- This layer lies between the key board and the front film of a chiller's keypad. It joins them and keeps four snap domes in place.
- Board and front film are both 143 × 70 mm with 10 mm corners, in a recess 144 × 71 mm at its floor. Positions are from their centre, x right and y up.
- Domes: 12 mm across and 0.9 mm high, loose on the board at x = -49.5, -18.5, 12.5 and 43.5, y = -21. The air under them escapes through the board.
- Over each dome the front film's underside is raised 0.6 mm, and should just rest on the dome.
- A display lens of 90 × 28 mm, centred at (0, 15), hangs from the front film and passes through this layer and the board.
- The keypad is wiped with a damp cloth, which must not wet the contacts.
- Indoors, 10 to 35 °C; 2,000 a year.

The thickness follows from the domes: 0.9 mm of height less the 0.6 mm raised in the front film leaves 0.3 mm. A thicker layer would give the keys free play, and a thinner one would keep the domes pressed.

PET film holds that thickness and comes with adhesive on both faces, so one layer spaces the keypad and bonds it. It is die-cut in one piece, which puts all four domes in place at once.

The dome holes are 12.4 mm, 0.2 mm clear all round: the dome can spread when pressed but can't wander off its contacts. The lens opening is 90.5 × 28.5 mm, 0.25 mm clear on each side.

No channels join the holes, as the air leaves through the board. Each dome is thus ringed by unbroken adhesive, at least 7.8 mm wide toward the outer edge, which keeps a damp cloth's water out. The outline matches board and film, so the whole edge is bonded.

CAD program (OpenSCAD, mm):

```openscad
// Keypad spacer.

$fn = 96;

PAD_W = 143;
PAD_H = 70;
PAD_R = 10;
KEY_PITCH = 31;
KEY_X = -3;
KEY_Y = -21;
KEYS = [for (k = [0:3]) [KEY_X + (k - 1.5) * KEY_PITCH, KEY_Y]];
VIEW_W = 84;
VIEW_H = 22;
VIEW_Y = 15;
FILM = 0.3;
DOME_D = 12;
LENS_LAP = 3;

module rounded_rect(w, h, r) {
    offset(r = r)
        square([w - 2 * r, h - 2 * r], center = true);
}

module lens_outline(play = 0) {
    rounded_rect(VIEW_W + 2 * (LENS_LAP + play), VIEW_H + 2 * (LENS_LAP + play), 2);
}

linear_extrude(height = FILM)
    difference() {
        rounded_rect(PAD_W, PAD_H, PAD_R);
        translate([0, VIEW_Y])
            lens_outline(0.25);
        for (key = KEYS)
            translate(key)
                circle(r = DOME_D / 2 + 0.2);
    }
```
